- Holds a glass code disc square on an encoder's shaft. The disc runs 0.12 mm from a fixed glass mask, so wobble counts.
- Datum: the disc's underside, z = 0, upward positive, mm.
- Disc: 27 across, bore 8, 0.7 thick, bonded on. Before the glue sets it is shifted sideways to centre its track.
- Shaft: 4.99 seat from z −5.5, where a 6 mm shoulder begins, to z 1; a relief groove takes its first 0.8 and a chamfer its last 0.3. Its flat lies 2 from the axis, from z −4.5 to −0.9.
- The hub must slide 0.3 either way to set the gap, then lock with an M3 × 4 set screw.
- Fixed parts leave 15.8 across below the disc, and a board lies at z 3.
- Up to 6,000 r/min; the whole rotor may have 3 g cm² of inertia.

Squareness comes from turning bore, pilot and disc face in one chucking. Aluminium 6061 keeps the hub to about 1.6 g and 0.4 g cm².

It is 13 mm across and 5.2 mm long below the disc, which leaves 0.3 mm to the shaft's shoulder for sliding down. With the 1 mm pilot the bore grips 5.4 mm of the seat, between its relief groove and its chamfer. At 0.01 mm of clearance the disc's rim can wobble by 0.01 / 5.4 × 13.5 = 0.025 mm, a fifth of the gap.

The pilot is 7.8 mm in the disc's 8 mm bore, so the disc can move 0.1 mm each way while its track is centred. The disc rests only on an outer land from 11.5 to 13 mm. Inside that the face dips by up to 0.1 mm and holds the glue, so the glue's thickness does not tilt the glass.

The tapped hole is 2.7 mm below the disc face, at the middle of the flat. The screw ends 0.5 mm under the surface.

CAD program (build123d, mm):

```python
"""Hub. The disc lies on the outer land; the dished middle holds the glue.

Here z = 0 is the hub's lower end; the disc's underside, the brief's datum, is at z = HUB_L.
"""

from build123d import *

EDGE = 0.3  # chamfer of the pilot's top edge
HUB_D = 13
HUB_L = 5.2
HUB_BORE = 5
PILOT_D, PILOT_H = 7.8, 1  # leaves play to centre the disc by its track
SET_SCREW_AT = 2.5
GLUE_D = 11.5
GLUE_GAP = 0.1
ON_BASE = (Align.CENTER, Align.CENTER, Align.MIN)


def radial(angle, r, z):
    """A place whose z points away from the shaft and whose y runs along it."""
    return Rot(0, 0, angle) * Plane.YZ.offset(r).location * Pos(0, z, 0)


bore, rim, pilot = HUB_BORE / 2, HUB_D / 2, PILOT_D / 2
with BuildPart() as hub:
    with BuildSketch(Plane.XZ) as section:
        Polygon((bore, 0), (rim, 0), (rim, HUB_L), (GLUE_D / 2, HUB_L), (pilot, HUB_L - GLUE_GAP),
                (pilot, HUB_L + PILOT_H), (bore, HUB_L + PILOT_H), align=None)
        chamfer(section.vertices().sort_by_distance((pilot, HUB_L + PILOT_H))[0], EDGE)
    revolve(axis=Axis.Z)
    with Locations(radial(0, 0, SET_SCREW_AT)):  # ISO M3
        Cylinder(1.5, HUB_D, align=ON_BASE, mode=Mode.SUBTRACT)

result = hub.part
```
